- Front half of the skin of a robot's right upper arm. Visitors touch it. 800 a year.
- Datum: shoulder centre, arm hanging; +x toward the body, y to the rear, z up.
- At the top it forks round the shoulder ball, radius 49. The ball's neck, 75 across, points to the body and swings up relative to the arm, to 10 degrees past vertical.
- In front of the ball, the arm's metal link, its screws and a cable reach y -47. Link and cable run on down inside; at z -41 they lie within 29 of the arm's axis.
- Lower down sits a drive from z -124 to -185, ±17 in y. It reaches x 30 down to z -179, and x 23 below that.
- The elbow turns below z -185.
- Rear half: meets at y 0 and carries this one, by 2.9 mm screws from behind at (x, z) = (±28, -62), (±29, -116) and (-27, -166). Its screw wells reach into this half and end at y -6.
- On the outer side a soft pad, z -46 to -132, is glued across both halves from z -58 down. Behind it a touch foil is glued to the inside of this half, z -70 to -108.
- Room: within 58 of the shoulder centre, and 46 of the arm's axis below it. Toward the body there is less: the head's side cover stands at x 41, and at 42.3 beside z -58.

The rear half does the carrying, so this half needs no screw of its own. It is a thin ABS shell, 2 mm, pulled forward out of its mould, with five cored posts for the screws from behind.

Round the ball it is part of a sphere of radius 52. Its inside, at 50, clears the ball by 1 mm and the cable in front by 3. With the rear half it leaves a slot 78 wide, so the 75 mm neck swings with 1.5 mm on each side. On the outer side the slot ends 9 mm higher, because the neck never turns fully that way; more skin stays there.

Below the ball the skin draws in to a waist. There its wall thins to 1.5 mm, and its inside, at radius 30, clears the link and the cable by 1. Then it runs as a cone from radius 41.5 to 35, which carries the pad from z -58 down and still has room for the drive. The pad's top 12 mm stand free over the waist, where a hand can catch them; the pad should start at z -58 instead, which still covers the foil. The cone's top passes the head's side cover by 0.8 mm. The skin closes to 29 at z -184, 1 mm above the elbow, and on the way clears the drive's corner at z -179 by 0.4.

The fork's edge would run out sharp. It is trimmed to a land of 0.7 mm. A shallow round groove marks the joint's cap.

The model, in CadQuery:

```python
"""Right front arm cover. It is drawn as the left one, with +x away from the body, and mirrored at the end."""

import math
import cadquery as cq

FAR = 1300  # past every piece
SEAM = 0.4
DRAFT = 0.7  # bosses, degrees
LIMB_WALL = 2
EDGE_LAND = 0.7
PILOT, POST_D, PILOT_DEPTH = 2.4, 5.8, 26  # post for a 2.9 screw
POST_L = 50
FORK_R = 52
FORK_GAP = 39
FORK_RISE = 9
ARM_WAIST = 31.5
CHEEK_CAP = 31
UPPER_ROWS = [(41.5, -58), (35, -176), (29, -184)]  # radius, height from the shoulder
UPPER_SCREWS, UPPER_JOINT = [(28, -62), (-28, -62), (29, -116), (-29, -116), (27, -166)], -6


def tan(degrees):
    return math.tan(math.radians(degrees))


def upper_body(inset):
    """The shoulder's fork and the upper arm."""
    r, waist = FORK_R - inset, ARM_WAIST - 1.1 * inset
    top, neck = math.sqrt(r * r - 10 * 10), -math.sqrt(r * r - waist * waist)
    (r0, z0), (r1, z1), (r2, z2) = UPPER_ROWS
    foot, end = z2 + inset / 3, z2 - 20 * inset
    profile = (
        cq.Workplane("XZ")
        .moveTo(0, top)
        .lineTo(10, top)
        .threePointArc((r, 0), (waist, neck))
        .lineTo(r0 - inset, z0 - 0.3 * inset)
        .lineTo(r1 - inset, z1 + 0.3 * inset)
        .lineTo(r2 - inset, foot)
    )
    corners = [neck]
    if inset:
        profile = profile.lineTo(r2 - inset, end)
        corners.append(foot)
    body = profile.lineTo(0, end).close().revolve(360, (0, 0), (0, 1))
    return body.edges().filter(
        lambda e: any((e.Center() - cq.Vector(0, 0, z)).Length < 0.01 for z in corners)
    ).fillet(LIMB_WALL / 2 + inset)


def post():
    """A cored screw post, whose top lies on the joint's plane."""
    tip = PILOT / 2 - (PILOT_DEPTH - 1) * tan(DRAFT)
    profile = [
        (PILOT / 2, 0),
        (POST_D / 2, 0),
        (POST_D / 2 + POST_L * tan(DRAFT), POST_L),
        (0, POST_L),
        (0, PILOT_DEPTH),
        (tip, PILOT_DEPTH),
        (PILOT / 2, 1),
    ]
    return (
        cq.Workplane("XY")
        .polyline([(x, UPPER_JOINT - h) for x, h in profile])
        .close()
        .revolve(360, (0, 0), (0, 1))
    )


def notch(z, length):
    """Where the ball shows between the fork's cheeks, and its neck swings."""
    return (
        cq.Workplane("YZ")
        .moveTo(FORK_GAP, FAR)
        .lineTo(FORK_GAP, z)
        .threePointArc((0, z - FORK_GAP), (-FORK_GAP, z))
        .lineTo(-FORK_GAP, FAR)
        .close()
        .extrude(length)
    )


def fork_rim():
    """What is trimmed off round the fork, along the mould's pull, so that its edge ends in a land."""
    r = math.sqrt(FORK_R**2 - (FORK_GAP + EDGE_LAND) ** 2)
    waist = -math.sqrt(FORK_R**2 - ARM_WAIST**2) + EDGE_LAND
    outer = [
        (math.sqrt(r * r + FORK_RISE**2 - 2 * FORK_RISE * z), z)
        for z in (FORK_RISE, (FORK_RISE + waist) / 2, waist)
    ]
    return (
        cq.Workplane("XZ")
        .moveTo(-r, waist)
        .lineTo(-r, 0)
        .threePointArc((0, r), outer[0])
        .threePointArc(outer[1], outer[2])
        .lineTo(FAR, waist)
        .lineTo(FAR, FAR)
        .lineTo(-FAR, FAR)
        .lineTo(-FAR, waist)
        .close()
        .extrude(FAR, both=True)
    )


def cap_seam():
    """The groove round a joint's cap."""
    return (
        cq.Workplane("XZ")
        .circle(CHEEK_CAP / 2 + 0.4)
        .circle(CHEEK_CAP / 2 - 0.4)
        .extrude(FAR)
        .cut(cq.Workplane("XY").sphere(FORK_R - 0.5))
    )


front_half = cq.Workplane("XZ").workplane(offset=SEAM / 2).rect(2 * FAR, 2 * FAR).extrude(FAR)

room = upper_body(LIMB_WALL)
screw_post = post()
for x, z in UPPER_SCREWS:
    room = room.cut(screw_post.translate((x, 0, z)))

left = (
    upper_body(0)
    .intersect(front_half)
    .cut(room)
    .cut(notch(FORK_RISE, FAR))
    .cut(notch(0, -FAR))
    .cut(cap_seam())
    .cut(fork_rim())
)

result = left.mirror("YZ")
```
